- Bearing for the upright brush shaft of a floor robot, one at each end of a plastic tower.
- Datum: the tower's end face.
- Tower: bore 4.8 mm, 2.9 deep, with a 0.3 lead-in; end face at least 7.1 across.
- Steel shaft: 3 mm, 205 rpm.
- A shoulder or pulley on the shaft runs 1.1 mm outside the end face and must not rub on the tower.
- Side load up to 1.4 N from a rubber belt. End load 14 N when the user pulls the brush off.
- Dust and hair from the floor at the lower end; no later greasing.
- Fitted by hand, without a press.
- Four per robot, 400,000 a year.

Running dry in dust at low load suits acetal. At 1.4 N the pressure is about 0.15 MPa and the surface speed 32 mm/s.

The sleeve is 4.7 mm outside, so it drops into the 4.8 mm bore by hand, and 2.6 mm long, short of the bore's 2.9 mm depth. The hole is 3.2 mm for the 3 mm shaft, which leaves a wall of 0.75 mm.

A 6.4 mm flange, 0.9 mm thick, lies between the tower and whatever turns on the shaft, with 0.2 mm to spare. It takes the 14 N pull at about 1.5 MPa and keeps the bush from sliding in. The shaft's own shoulder or pulley keeps it from coming out, so it needs no press fit or glue. The same piece serves both ends.

The model, in CadQuery:

```python
"""Brush bush."""

import cadquery as cq

SHANK_D = 3
BUSH_D, BUSH_L, BUSH_FLANGE_D, BUSH_FLANGE_T = 4.8, 2.6, 6.4, 0.9


def spun(points):
    """A profile of (r, z) corners, revolved about z."""
    return cq.Workplane("XZ").polyline(points).close().revolve(360, (0, 0), (0, 1))


def bore(d, z0, z1, lead=0.3):
    """A straight pin hole that opens at z0 with a lead-in."""
    r = d / 2
    return spun([(0, z0), (r + lead, z0), (r, z0 + lead), (r, z1), (0, z1)])


def make_brush_bush():
    """z = 0 is the face that bears on the tower's end. The bushes are captive between the shaft's shoulder and its pulley."""
    r = BUSH_D / 2 - 0.05
    bush = spun([
        (0, -BUSH_FLANGE_T),
        (BUSH_FLANGE_D / 2 - 0.05, -BUSH_FLANGE_T),
        (BUSH_FLANGE_D / 2, 0),
        (r, 0),
        (r, BUSH_L - 0.3),
        (r - 0.2, BUSH_L),
        (0, BUSH_L),
    ])
    return bush.cut(bore(SHANK_D + 0.2, -BUSH_FLANGE_T, BUSH_L))


result = make_brush_bush()
```
